We need an upright rail for a sprung wheel carrier; two rails serve each wheel. A ball bush for a 12 mm h6 shaft, 57 mm long, runs on it, 15 mm up and 15 mm down from its middle position.

Take the top face of the lower plate as zero. That plate is 6 mm thick and has a reamed 10 mm H7 hole, which must fix the rail's place. The upper plate's underside is at 129 mm. It is 3 mm thick with a 6.6 mm hole, and its position can be out by a few tenths. The rail also ties the two plates together.

The carrier puts a bending couple of up to 16 N m into each rail. The setting is indoors, near the floor, with some damp. We build 4,000 a year.

Balls run on this surface, so I start from bought shaft that is already hardened, hard-chromed against the damp and ground to 12 h6, and leave the running length alone.

Only the ends are worked. The foot is hard turned to a spigot of 9.98 × 5. It locates in the reamed hole, and because it is 1 shorter than the plate is thick, a screw from below pulls the shoulder down hard. The screw's head, 10.5 across, would barely catch the rim of the 10 mm hole, so it bears on a 17 × 3 washer. A turning tool leaves a radius in the corner between spigot and shoulder. The spigot has only about 0.01 of play a side, so even a radius of 0.2 would hold the shoulder more than 0.1 off a sharp-edged hole. The last 1 of the spigot under the shoulder is therefore relieved to 9.4, with a tool of 0.2 nose radius at most. The corner then ends 0.1 inside the hole's edge, and the shoulder bears on its full width of 1. A chamfer on the hole would take 0.3 of that. Less the relief and the 0.5 chamfer at its end, 3.5 of the spigot locates the rail. The top end is plain: it finds its own place under the clearance hole before its screw is tightened, so a deck that is slightly out doesn't bend the rail.

Both ends are tapped M6, 15 deep, in the soft core. Even where the thread hollows the shaft, the section modulus is about 159 mm³, so 16 N m gives 100 MPa. The body is 129 long and the whole piece 134.

CAD program (CadQuery, mm):

```python
"""Guide. Its z = 0 is the spigot's end, 5 below the lower plate's top face; PLATE_Z and DECK_Z are the plates' undersides above the floor."""

import cadquery as cq

PITCHES = {3: 0.5, 4: 0.7, 5: 0.8, 6: 1}  # metric coarse
PLATE_Z = 96
PLATE_T = 6
DECK_Z = 231
PLATE_TOP = PLATE_Z + PLATE_T
GUIDE_D = 12
GUIDE_THREAD = 15
GUIDE_SPIGOT_D = 10
GUIDE_SPIGOT_L = 5
GUIDE_SPIGOT_PLAY = 0.02
GUIDE_RELIEF_D = 9.4  # under the shoulder; it takes the turning tool's radius, 0.2 at most
GUIDE_RELIEF_W = 1

UPRIGHT_H = DECK_Z - PLATE_TOP


def tapped(body, face, d, depth):
    """A blind tapped hole in the middle of a face, with its tap drill three pitches deeper."""
    return body.faces(face).workplane().cboreHole(d - PITCHES[d], d, depth, depth + 3 * PITCHES[d])


guide = (
    cq.Workplane("XY")
    .circle((GUIDE_SPIGOT_D - GUIDE_SPIGOT_PLAY) / 2)
    .extrude(GUIDE_SPIGOT_L - GUIDE_RELIEF_W)
    .faces(">Z")
    .workplane()
    .circle(GUIDE_RELIEF_D / 2)
    .extrude(GUIDE_RELIEF_W)
    .faces(">Z")
    .workplane()
    .circle(GUIDE_D / 2)
    .extrude(UPRIGHT_H)
    .faces("<Z or >Z")
    .edges()
    .chamfer(0.5)
)
guide = tapped(guide, "<Z", 6, GUIDE_THREAD)
guide = tapped(guide, ">Z", 6, GUIDE_THREAD)

result = guide
```
